Job: hold a pump's connecting rod on its crankpin. The rod pushes hard but pulls little, so this part sees only the return stroke, about 2 kN at 680 rpm.

Datum is the crankpin's axis, which lies in the joint face. The pin is 64.92 mm in diameter, straight for 40 mm between fillets. The rod's half is 38 mm wide at the bore. It has M10 threads 43 mm either side of the axis, through a lug 30 mm deep, 26 thick and 108 across. Two 4 mm dowels stand 6 mm out of it, 49 mm either side and 8 mm off mid-width.

At the rear dead point the back cover is 84 mm behind the pin; the roof is 76 mm above it at the top. Oil arrives by splash. The screws go in from behind and must be locked. 900 a year.

This half shares its bore with the rod, so it is cast in the same phosphor bronze, screwed and doweled to its rod, and bored with it to 65 mm. After that the two are never exchanged.

The back is one flat face 43 mm behind the pin's axis, milled in a single pass. It seats both screw heads squarely, with room for a locking strip across the two. The screws pass through solid lugs of the full 43 mm in 10.5 mm holes, and this long grip keeps their preload better than a short one would. Behind the bore 10.5 mm of metal remains, ample for 2 kN.

The dowel holes match the rod's offset, so the cap can't go on reversed. A 5 mm hole through the middle of the back leads splashed oil to the pin. Sides are drafted for casting, and the faces by the crank are machined to 38 mm.

CAD program (CadQuery, mm):

```python
"""Rod cap."""

import cadquery as cq

CRANKPIN_D = 65
BIG_OD, BIG_W = 86, 38
ROD_BOLT = 43
CAP_LUG = 43
LUG_HALF = 54
LUG_T = 26
ROD_DOWEL = (4, 12)
ROD_DOWEL_AT = (49, 8)
OIL_HOLE_D = 5

# Upper half of the casting, with draft from the parting plane
plan = cq.Sketch().rect(2 * CAP_LUG + 5, 2 * LUG_HALF).vertices().fillet(3)
boss = cq.Workplane(obj=cq.Solid.makeCone(BIG_OD / 2, BIG_OD / 2 - 1, BIG_W / 2 + 1.5))
half = (
    cq.Workplane("XY")
    .placeSketch(plan)
    .extrude(LUG_T / 2, taper=2)
    .union(boss)
    .edges(cq.selectors.NearestToPointSelector((0, 0, LUG_T / 2)))
    .fillet(2)
)
casting = half.mirror("XY", union=True)

# Machines a casting back to these faces.
cap = casting.intersect(
    cq.Workplane("XY").box(CAP_LUG, 4 * LUG_HALF, BIG_W, centered=(False, True, True))
)
cap = cap.cut(cq.Workplane("XY").circle(CRANKPIN_D / 2).extrude(BIG_W, both=True))

CAP_HOLES = [(s * ROD_BOLT, 0) for s in (-1, 1)]
ROD_DOWELS = [(s * ROD_DOWEL_AT[0], ROD_DOWEL_AT[1]) for s in (-1, 1)]  # both to one side, so that the cap fits only as it was bored

cap = (
    cap
    .cut(cq.Workplane("YZ").pushPoints(CAP_HOLES).circle(10.5 / 2).extrude(CAP_LUG + 4))
    .cut(cq.Workplane("YZ").pushPoints(ROD_DOWELS).circle(ROD_DOWEL[0] / 2).extrude(ROD_DOWEL[1] / 2 + 1))
    .cut(cq.Workplane("YZ", origin=(CAP_LUG, 0, 0)).circle(OIL_HOLE_D / 2).extrude(-(BIG_OD / 4 + 2)))
)

result = cap
```
